Spilled samples must not run out between a heater's hot plate and the plastic wall of its well. The joint is static and is closed once, at assembly.

From the plate's centre: a platform of 152 x 96 mm with 2 mm corners rises out of a flat ledge, and the ledge ends at 164 x 124 mm. The well's wall stands over the ledge with 1.6 mm between them, fixed by hard stops. Its inner faces are at ±77.75 and ±49 mm, and it is 3 mm thick. The stops and legs nearest the wall are 7 mm round, centred at ±57.5 mm across.

The plate runs at 120 °C, reaches 150 °C in a fault, and is mopped with water and ethanol. We need 3,000 a year.

The joint is flat and its gap is fixed, so a frame cut from sheet is enough; a moulded ring would only add a tool. Silicone stands 150 °C and ethanol.

Sheet of 2 mm in a 1.6 mm gap is squeezed by 0.4 mm, or 20%. That is enough to seal, and the stops prevent more.

The opening is 151.6 x 95.6 mm, 0.4 mm smaller than the platform each way. The frame grips the platform and stays in place while the wall is lowered onto it. Outside it measures 161.5 x 104 mm, flush with the wall's outer face, so the wall presses on it over its full 3 mm. The nearest stops begin at 54 mm from the middle and the frame ends at 52, so none of them can land on it. Its narrowest web is 4.2 mm, which a steel-rule die cuts cleanly.

The model, in build123d:

```python
"""Well seal. Stretched round the platform. Drawn free; the liner's wall squeezes it by a fifth."""

from build123d import *

WELL_X = 77.75
WELL_Y = 49
WELL_R = 1.5
PLATFORM = (152, 96)
PLATFORM_R = 2
SEAL_W, SEAL_T, SEAL_GRIP = 3, 2, 0.2

with BuildPart() as seal:
    with BuildSketch():
        RectangleRounded(2 * (WELL_X + SEAL_W), 2 * (WELL_Y + SEAL_W), WELL_R + SEAL_W)
        RectangleRounded(*(v - 2 * SEAL_GRIP for v in PLATFORM), PLATFORM_R, mode=Mode.SUBTRACT)
    extrude(amount=SEAL_T)

result = seal.part
```
